Halfway along each side of our battery cabinet's frame stands a post, between the sill and the top rail, which are 2,082 mm apart. Two skin panels meet in front of it. Please design one part for left and right, 1,000 a year.

Measure from its foot and its middle line. The panels' M6 screws sit 13 mm either side of that line at 103, 573, 1,043, 1,513 and 1,983 mm, and reach 5 mm in. On the right, the front side has a low air intake panel, which has its screw at 206 mm instead of 103. The panels' foam gaskets are 8 mm wide, lie 18 to 26 mm from the line, and must find a flat face over the whole height.

Five shelves, each with a 400 kg pack, join the inner face, 40 mm behind the outer one. I reckon 6.1 kN for this post, five eighths of one side's load. Rails 40 mm high butt against its front and rear faces from 433 mm up. It works outdoors, from -20 to +40 °C.

What sizes this post is the seal, not the weight. The gaskets reach 26 mm from the middle line, so a 40 mm wide tube, which ends at 20 mm, would leave them hanging in air. A 60 mm face, whose corners are rounded at 4.5 mm, is flat to 25.5 mm and carries all but the last 0.5 mm of each. The other side stays 40 mm, the distance between skin and shelves.

So it is 60 x 40 x 3 mm tube in S235, sawn to 2,082 mm, drilled, tapped and welded in. At a pair of screw holes about 510 mm² remains, and 6,100 N / 510 mm² = 12 MPa. The shelves load the inner face, 20 mm off the tube's axis. Taken all at one height, that adds 6,100 N x 20 mm / 6,900 mm³ = 18 MPa of bending. Together that is 30 MPa, and S235 yields at 235. The 3 mm wall gives the M6 screws three pitches of thread.

Ten holes lie in pairs, 13 mm either side of the line. The eleventh, for the intake panel, is on one side only. On the right it faces the front. Turned half round for the left, the same post has it at the rear, where it is stopped with sealer, as is the right post's lowest front hole.

The part in FreeCAD (millimetres):

```python
"""Middle post. One drilling serves left and right; the spare hole is stopped with sealer.
z = 0 is the sill's underside, 40 mm below the post's foot; the outer face looks toward +x."""

import FreeCAD as App
import Part
from FreeCAD import Vector

HEIGHT = 2300
SIDES = (-1, 1)
SKID_H = 110
SOLE_T = 22
FRAME_Z = SKID_H + SOLE_T
TUBE = 40
TUBE_WALL = 3
MIDDLE_POST = 60
ROOF_T = 2
SEAL_GAP = 4
FRAME_TOP = HEIGHT - ROOF_T - SEAL_GAP
SPLIT_Z = 625  # between machine bay and battery bay
SCREW_Z = [275 + 470 * k for k in range(5)]  # panel screws and hinges
SCREW_EDGE = 13
SEAM = 2
ROOF_SKIRT = 24
PANEL_Z = (FRAME_Z, HEIGHT - ROOF_SKIRT - 1)
PANELS = {"Side": PANEL_Z, "Short": (SPLIT_Z + SEAM / 2, PANEL_Z[1]), "Intake": (PANEL_Z[0], SPLIT_Z - SEAM / 2)}  # the right front side is parted for the air intake
INTAKE_Z = sum(PANELS["Intake"]) / 2


def rounded(w, h, r, ends):
    length = ends[1] - ends[0]
    bar = Part.makeBox(w, h, length, Vector(-w / 2, -h / 2, ends[0]))
    uprights = [e for e in bar.Edges if abs(e.Vertexes[0].Z - e.Vertexes[1].Z) > length / 2]
    return bar.makeFillet(r, uprights)


def box_tube(w, h, wall, ends):
    outer = rounded(w, h, 1.5 * wall, ends)
    return outer.cut(rounded(w - 2 * wall, h - 2 * wall, 0.5 * wall, ends))


def drill(shape, d, depth, spots, way):
    return shape.cut([Part.makeCylinder(d / 2, depth, Vector(*spot), way) for spot in spots])


post = box_tube(TUBE, MIDDLE_POST, TUBE_WALL, (TUBE, FRAME_TOP - TUBE - FRAME_Z))
post = drill(post, 6, TUBE_WALL, [(TUBE / 2, s * SCREW_EDGE, z - FRAME_Z) for s in SIDES for z in SCREW_Z], Vector(-1, 0, 0))
post = drill(post, 6, TUBE_WALL, [(TUBE / 2, -SCREW_EDGE, INTAKE_Z - FRAME_Z)], Vector(-1, 0, 0))

result = post
Part.show(result)
```
